In mm, as (x forward, height, distance out from the tank's middle), this closes a toy tank's gearbox against a frame at 1.5, inside a hull wall at 21. Six 2 mm pins, fixed in the opposite cover, arrive at gear hubs ending at (-35.9, 29.6, 10.5), (-26.4, 29.6, 12.5), (-16.9, 29.6, 13.5), (-22.2, 38.2, 10.5) and (-12.8, 39.5, 8.6), and at a hammer, (2, 43.4, 6.5), that loads its pin with 11 N; the first and last pins end at 13, the others at 16. A 3 mm shaft at (-44.5, 25.6), its 3.9 collar ending at 8.6, runs out through a 5.8 hull slot to a sprocket at 24.1, a warm 25 long can motor lies at (-2.7 to 22.3, 29.6, 9.1) on end bosses of 6.15 and 10, its tags, with a capacitor across them, reach out to 20.1 at x = 19.8, a hull post stands at (27.3, 27, 14.8), a hull screw tower at x = -36.5, up to a height of 37.2, comes in to 14.9, three 2 mm screws at (26.2, 19.2), (26.2, 39.2) and (-46.5, 38.4) go from this side through the frame into the opposite cover, two mouldings can differ by 0.13 over 25, and 20,000 are needed yearly.

The cover is an ABS box with 1.1 mm walls, moulded with its pin bosses pointing at the joint. Behind x = -31 its side steps in to 14.3, which clears the hull's tower by 0.6. Each pin has a boss that ends 0.05 to 0.2 from its hub and so limits the end play.

The pins must all enter at once. Gear pins stand up to 25 mm apart, so they can be 0.13 out. Two seats of 2.1 mm would take up only 0.1 and bind in an extreme pair of mouldings; the seats are therefore 2.15, and two of them take up 0.15. The hammer's pin stands up to 40 mm from the others, where the error can reach 0.13 x 40/25 = 0.2. Its seat is therefore a slot, 2.15 x 2.45, pointing at the first pin, at 20°.

The output shaft runs in a long 5.6 mm boss that reaches 23.95, just short of the sprocket. Its inner end stops the collar.

A rib and the front wall have open notches for the motor's bosses, and four slots beside the can let heat out. A slotted foot reaches the hull's post.

The part in FreeCAD (millimetres):

```python
"""Right cover. What is marked LEFT, with the hammer's spring and its ledge, belongs to the opposite cover."""

import FreeCAD as App
import Part
from FreeCAD import Vector
from math import atan2, cos, degrees, radians, sin, tan

LEFT, RIGHT = 1, -1
DRAFT = 1
PIN_DRAFT = 0.6  # bosses, deep bores and shallow shells
LEAD_IN = 0.3
SCREW_SEAT = 1.5
CLEAR_D = 2.3
BOSS_D = 4.2
WHEEL_W = 13.2
END_WHEEL_Z = 25.6
SPROCKET = (-44.5, END_WHEEL_Z)
END_PLAY = 0.15
TRACK_Y = 30.7
AXLE_BOSS_Y = TRACK_Y - WHEEL_W / 2 - END_PLAY
MODULE = 0.5
BIG_TEETH = 28
SMALL_TEETH = 10
THIRD_RISE, TAKE_OFF_RISE, CAM_RISE = 25, 64, 8  # angles of the lines of centres
CENTRES = MODULE * (BIG_TEETH + SMALL_TEETH) / 2
PIN_L = 32
SHORT_PIN_L = 26
FREE_SEAT_D, HAMMER_SEAT_TRAVEL = 2.15, 0.3  # the pins' free ends in the right cover; the hammer's stands far from the others, in a slot
SEAT_BOSS_D = 3.9
BIG_W = 1.6
GEAR_HUB_L = 2.2
SECOND_Y = 8.7
THIRD_Y = 6.7
CROWN_Y = (5.5, 10.8, 12, 13.2)
CROWN_PLAY = 0.05
SHAFT_HOLE_D = 3.1
FRAME_W, BOX_WALL, BOX_INSIDE, BOX_TAIL_INSIDE, BOX_STEP_X = 3, 1.1, 16.8, 13.2, -31
BOX_OUTLINE = [(-53.2, 16.9), (23.8, 16.9), (23.8, 41.2), (11, 48.5), (-24, 48.5), (-43, 37.6), (-53.2, 31.5)]
BOX_SCREWS, BOX_EAR_HEADINGS = ((26.2, 19.2), (26.2, 39.2), (-46.5, 38.4)), (180, 180, -60)
BOX_FOOT, BOX_FOOT_Z, BOX_FOOT_H, SHAFT_BOSS_D = (27.3, 14.8), 27, 1.5, 5.6
MOTOR_L = 25
MOTOR_Y = 9.1
MOTOR_BOSS_D = 6.15
BELL_BOSS_D = 10
BELL_BOSS_L = 2
MOTOR_SHAFT_L = 9.4
MOTOR_TAG_AT = 22.5
MOTOR_PADS, VENTS, VENT_PITCH, VENT = (3, 19), 4, 3.6, (1.6, 12)  # from the motor's face; cooling slots beside each can
CAPACITOR_D = 2.4
PINION_REACH = 4.8
THRUST_Y = 8.8
RATCHET_SPRING_D = 5
HAMMER_PIVOT = (2, 43.4)
HAMMER_HUB_D = 4.2
HAMMER_HUB_Y = {RIGHT: 6.5, LEFT: 1.6}


def polar(centre, radius, angle):
    return centre[0] + radius * cos(radians(angle)), centre[1] + radius * sin(radians(angle))


def bearing(a, b):
    return degrees(atan2(b[1] - a[1], b[0] - a[0]))


def slope(angle):
    return tan(radians(angle))


THIRD_PIN = polar(SPROCKET, CENTRES, THIRD_RISE)
SECOND_PIN = polar(THIRD_PIN, CENTRES, 0)
CROWN_PIN = polar(SECOND_PIN, CENTRES, 0)
TAKE_OFF_PIN = polar(SECOND_PIN, CENTRES, TAKE_OFF_RISE)
CAM_PIN = polar(TAKE_OFF_PIN, CENTRES, CAM_RISE)
MOTOR_X, MOTOR_Z = CROWN_PIN[0] + PINION_REACH + MOTOR_SHAFT_L, CROWN_PIN[1]
FAR = 150


def polygon(points, z):
    return Part.makePolygon([Vector(x, y, z) for x, y in points + points[:1]])


def corners(u, v):
    return [(u[0], v[0]), (u[1], v[0]), (u[1], v[1]), (u[0], v[1])]


def grown(span, by):
    return min(span) - by, max(span) + by


def block(x, y, tip, root, draft=DRAFT):
    """A block that measures x by y at the height of its tip and widens by the draft toward its root."""
    wider = abs(tip - root) * slope(draft)
    return Part.makeLoft([polygon(corners(grown(x, wider), grown(y, wider)), root), polygon(corners(x, y), tip)], True, True)


def rounded(arcs, z, inset=0):
    """A closed wire of (centre, radius, start, end) arcs, counterclockwise, joined by their tangents."""
    curves = [Part.makeCircle(radius - inset, Vector(*centre, z), Vector(0, 0, 1), start, end) for centre, radius, start, end in arcs]
    edges = []
    for curve, following in zip(curves, curves[1:] + curves[:1]):
        edges += [curve, Part.makeLine(curve.valueAt(curve.LastParameter), following.valueAt(following.FirstParameter))]
    return Part.Wire(edges)


def tapered(arcs, z, height, taper, inset=0):
    """A rounded outline raised from z, narrowing by the taper."""
    return Part.makeLoft([rounded(arcs, z, inset), rounded(arcs, z + height, inset + height * slope(taper))], True, True)


def slot(centre, travel, width, heading):
    return [(polar(centre, travel / 2, heading), width / 2, heading - 90, heading + 90),
            (polar(centre, -travel / 2, heading), width / 2, heading + 90, heading + 270)]


def post(centre, d, tip, root):
    """A round boss or core pin, d across at its tip."""
    height = abs(tip - root)
    return Part.makeCone(d / 2 + height * slope(PIN_DRAFT), d / 2, height, Vector(*centre, root), Vector(0, 0, tip - root))


def bore(centre, d, mouth, end):
    """A hole, d across at its end, with a lead-in at its mouth."""
    wide = d / 2 + (end - mouth - LEAD_IN) * slope(PIN_DRAFT)
    lead = Part.makeCone(d / 2 + LEAD_IN, wide, LEAD_IN, Vector(*centre, mouth))
    return lead.fuse(post(centre, d, end, mouth + LEAD_IN))


def slotted_bore(centre, d, travel, heading, mouth, end):
    """A cored slot, d wide at its end and longer by the travel, with a lead-in at its mouth."""
    wide = d + 2 * (end - mouth) * slope(PIN_DRAFT)
    core = tapered(slot(centre, travel, wide, heading), mouth, end - mouth, PIN_DRAFT)
    return core.fuse(tapered(slot(centre, travel, d + 2 * LEAD_IN, heading), mouth, LEAD_IN, 45))


def box_outline():
    arcs = []
    for i, corner in enumerate(BOX_OUTLINE):
        radius = 8 if i == 0 else 2
        start = bearing(BOX_OUTLINE[i - 1], corner) - 90
        turn = (bearing(corner, BOX_OUTLINE[(i + 1) % len(BOX_OUTLINE)]) - 90 - start) % 360
        centre = polar(corner, -radius / cos(radians(turn / 2)), start + turn / 2)
        arcs.append((centre, radius, start, start + turn))
    return arcs


def box_ears(z0, z1):
    """Screw ears outside the gearbox's wall, from the joint face z0."""
    return [tapered(slot(polar(centre, 1.5, inward), 3, BOSS_D + 0.1, inward), z0, z1 - z0, PIN_DRAFT)
            for centre, inward in zip(BOX_SCREWS, BOX_EAR_HEADINGS)]


def cover_body(inset=0):
    """A gearbox cover as one solid; with an inset, the room inside it."""
    joint = FRAME_W / 2
    body = tapered(box_outline(), joint, BOX_INSIDE + BOX_WALL - inset - joint, PIN_DRAFT, inset)
    return body.cut(block((-FAR / 2, BOX_STEP_X + inset), (0, FAR / 2), BOX_TAIL_INSIDE + BOX_WALL - inset, BOX_INSIDE + 2))


def motor_notches():
    """Seats for the motor's two bosses, both open toward the frame."""
    notches = []
    for x, d in ((MOTOR_X - 2, MOTOR_BOSS_D), (MOTOR_X + MOTOR_L - 0.2, BELL_BOSS_D)):
        r = d / 2 + 0.08
        half = r + MOTOR_Y * slope(DRAFT)
        left, right = Vector(x, MOTOR_Z - r, MOTOR_Y), Vector(x, MOTOR_Z + r, MOTOR_Y)
        arc = Part.Arc(right, Vector(x, MOTOR_Z, MOTOR_Y + r), left).toShape()
        sides = Part.makePolygon([left, Vector(x, MOTOR_Z - half, 0), Vector(x, MOTOR_Z + half, 0), right])
        notches.append(Part.Face(Part.Wire([arc] + sides.Edges)).extrude(Vector(BELL_BOSS_L + 0.5, 0, 0)))
    return notches


def window(x, width, length, z):
    """A cutter through the roof, centred on the motor's axis."""
    return Part.makeBox(width, length, 2 * BOX_WALL, Vector(x - width / 2, MOTOR_Z - length / 2, z - BOX_WALL))


joint, hub_end, roof = FRAME_W / 2, BIG_W + GEAR_HUB_L + END_PLAY, BOX_INSIDE + BOX_WALL / 2
ear_y, ear_hole, seat = joint + SCREW_SEAT, CLEAR_D, FREE_SEAT_D
cover = cover_body().multiFuse(box_ears(joint, ear_y)).cut(cover_body(BOX_WALL))
added = []
removed = [bore(centre, ear_hole, joint, ear_y) for centre in BOX_SCREWS]

# this rib steadies the hammer's boss, and on the left keeps the spring in its place on it
x, y = HAMMER_PIVOT
added.append(block(grown((x, x), 0.5), (y + HAMMER_HUB_D / 3, BOX_OUTLINE[3][1] - 0.8), HAMMER_HUB_Y[RIGHT] + END_PLAY, roof, PIN_DRAFT))

# pin seats
seats = ((THIRD_PIN, THIRD_Y + hub_end, SEAT_BOSS_D), (SECOND_PIN, SECOND_Y + hub_end, SEAT_BOSS_D), (CROWN_PIN, CROWN_Y[-1] + LEAD_IN + CROWN_PLAY, SEAT_BOSS_D),
         (TAKE_OFF_PIN, THIRD_Y + hub_end, SEAT_BOSS_D), (CAM_PIN, THRUST_Y, RATCHET_SPRING_D + 0.2), (HAMMER_PIVOT, HAMMER_HUB_Y[RIGHT] + END_PLAY, HAMMER_HUB_D))
for centre, face, d in seats:
    end = (SHORT_PIN_L if centre in (THIRD_PIN, HAMMER_PIVOT) else PIN_L) / 2 + END_PLAY
    added.append(post(centre, d, face, BOX_TAIL_INSIDE + BOX_WALL / 2 if centre == THIRD_PIN else roof))
    if centre == HAMMER_PIVOT:
        # the slot points at the first gear pin; cam and spring load its flank
        removed.append(slotted_bore(centre, seat, HAMMER_SEAT_TRAVEL, bearing(THIRD_PIN, centre), face, end))
    else:
        removed.append(bore(centre, seat, face, end))

# bearing of the output shaft
added.append(post(SPROCKET, SHAFT_BOSS_D, THRUST_Y, BOX_TAIL_INSIDE + BOX_WALL / 2))
added.append(post(SPROCKET, SHAFT_BOSS_D, AXLE_BOSS_Y, BOX_TAIL_INSIDE + BOX_WALL / 2))
removed.append(post(SPROCKET, SHAFT_HOLE_D, AXLE_BOSS_Y, THRUST_Y))

# slotted foot
x, z = BOX_FOOT
foot_x = BOX_OUTLINE[1][0] - 0.7
foot = Part.makeBox(x + 2.5 - foot_x, BOX_FOOT_H, 5, Vector(foot_x, BOX_FOOT_Z, z - 2.5))
foot = foot.cut(Part.makeCylinder(CLEAR_D / 2, BOX_FOOT_H, Vector(x, BOX_FOOT_Z, z), Vector(0, 1, 0)))
foot = foot.cut(Part.makeBox(CLEAR_D, BOX_FOOT_H, 4, Vector(x - CLEAR_D / 2, BOX_FOOT_Z, z)))
added.append(foot)

# the motor hangs by its two bosses in a rib and in the front wall
added.append(block((MOTOR_X - 1.3, MOTOR_X - 0.3), (BOX_OUTLINE[0][1] + 0.7, MOTOR_Z + 6), joint + 3, roof, PIN_DRAFT))
removed += motor_notches()

# cooling slots, and a window for the motor's tags
for i in range(VENTS):
    removed.append(window(MOTOR_X + sum(MOTOR_PADS) / 2 - 1 + (i - (VENTS - 1) / 2) * VENT_PITCH, *VENT, roof))
removed.append(window(MOTOR_X + MOTOR_TAG_AT, CAPACITOR_D + 1.6, VENT[1], roof))

for shape in added:
    cover = cover.fuse(shape)
cover = cover.removeSplitter()
for shape in removed:
    cover = cover.cut(shape)

result = cover.removeSplitter()
Part.show(result)
```
